Design the outer cloth over an adjuster plate on the back of a lifting suit. It keeps clothing and fingers off the moving straps, yet the plate must stay within reach for setting.

The datum is the middle of the eyelet that fastens your piece; its barrel is 11 mm thick. Two rubber tubes, 8 mm thick, pass through the cloth 19.5 mm to each side. Outside, each turns down and runs over your piece to the ring, where it is 14.8 mm from the middle. They stretch at every lift and must not be chafed. The plate's setting slots are 22 mm wide, between 32 and 52 mm below the datum, and the plate ends at 62 mm. A 20 mm strap tail hangs out there. A steel ring's bar, 6 mm thick, is 92 mm below when the wearer stands.

Above, two 25 mm straps leave in a V from 15 mm over the datum, each about 33 degrees from upright, and are sewn to your piece. It carries none of the lifting pull. Make 20 a year.

Nothing here is loaded, so the cloth is chosen for wear and for edges that don't fray: PU-coated nylon, 1 mm thick, laser-cut flat in one pass with all its holes.

The top widens to about 82 mm at 25 mm above the eyelet's middle, and has a peak 16 mm to each side, where the V's straps leave. That gives both of them cloth to be sewn to. Below, it tapers to an apron 50 mm wide that ends at 80 mm, 9 mm above the ring's bar.

The tubes get holes 12 mm square, which would leave 2 mm all round if they went straight through. But each turns down over its hole's lower rim, which it would clear by only about 0.1 mm at rest if the cloth were bare, and would bear on when it stretches; from 32 mm below the eyelet it also lies across the window's side edge. Cut cloth would chafe it at both. So a hot-cut strip of slick ripstop, 0.5 mm thick and 10 mm wide, lies under each tube. It folds round the hole's lower rim, which is straight for that, and round the apron's end, where it leaves 8.5 mm to the ring's bar. Behind each it laps by 8 mm and is sewn down along its two edges, where the round tube doesn't touch. The tube slides on the strip and meets no cut edge of the cover. The strip takes 0.5 mm where there is 0.1, so a tube at rest bows the cloth in by about 0.4 mm. There are 1.5 mm of air between cloth and plate; less 0.5 for the lap and 0.4 for the bow, 0.6 remain. The window is 28 mm wide and runs from 13 to 66 mm below the eyelet. It bares all the slots and the plate's end, and lets the tail out. The strips lap over its sides, but leave 24 mm between them at the lowest slot, which is 22 mm wide. At least 12 mm of cloth remains on each side of the window.

The part in CadQuery (millimetres):

```python
"""Yoke cover. It tapers down to the ring as an apron, behind which the spare length of the 20 mm strap gathers. The adjuster plate shows in its window. A slick strip under each rubber tube keeps it off the cut edges."""

import cadquery as cq

WEB = 1
EYELET_D = 11
TUBE_X = (19.5, 14.8)
TUBE_HOLES = (9, 12)
STRIP_T, STRIP_W, STRIP_LAP = 0.5, 10, 8     # the ripstop strip under each tube, and how far it laps behind the cloth
STRIP_X = (19.2, 15.7)                       # its middle at the hole's lower rim and at the apron's end, in line with the tube
YOKE_W, APRON, WINDOW = 64, (-80, 50), (28, -13, -66)                # the yoke's cloth at the eyelet; the cover's lower end and width; its window's width, top and bottom


def yoke_plate(low, width, window):
    plate = (
        cq.Workplane("XY")
        .polyline([(-width / 2, low), (width / 2, low), (YOKE_W / 2, 0), (42, 26), (16, 40), (0, 34), (-16, 40), (-42, 26), (-YOKE_W / 2, 0)])
        .close()
        .extrude(WEB)
        .edges("|Z")
        .fillet(3)
    )
    eyelet = cq.Workplane("XY").circle(EYELET_D / 2).extrude(WEB)
    tube_holes = (
        cq.Workplane("XY")
        .pushPoints([(TUBE_X[0], 0), (-TUBE_X[0], 0)])
        .rect(TUBE_HOLES[1], TUBE_HOLES[1])      # the strip folds round its straight lower rim
        .extrude(WEB)
        .edges("|Z")
        .fillet(0.5)
    )
    across, top, bottom = window
    opening = (
        cq.Workplane("XY")
        .center(0, (top + bottom) / 2)
        .rect(across, top - bottom)
        .extrude(WEB)
        .edges("|Z")
        .fillet(3)
    )
    return plate.cut(eyelet).cut(tube_holes).cut(opening)


def tube_strip():
    """Slick ripstop under one tube. It folds round the hole's lower rim and the apron's end, and is sewn down behind both."""
    rim, end = -TUBE_HOLES[1] / 2, APRON[0]
    (x_rim, x_end), half = STRIP_X, STRIP_W / 2
    strip = (
        cq.Workplane("XY")
        .workplane(offset=-STRIP_T)
        .polyline([(x_end - half, end - STRIP_T), (x_end + half, end - STRIP_T), (x_rim + half, rim + STRIP_T), (x_rim - half, rim + STRIP_T)])
        .close()
        .extrude(WEB + 2 * STRIP_T)
    )
    # room for the cover's cloth
    cloth = cq.Workplane("XY").box(4 * STRIP_W, rim - end, WEB).translate((x_rim, (rim + end) / 2, WEB / 2))
    # open behind, between the two laps
    gap = cq.Workplane("XY").box(4 * STRIP_W, rim - end - 2 * STRIP_LAP, WEB + STRIP_T).translate((x_rim, (rim + end) / 2, 0))
    return strip.cut(cloth).cut(gap)


strip = tube_strip()
cover = yoke_plate(*APRON, WINDOW).union(strip).union(strip.mirror("YZ"))

result = cover
```
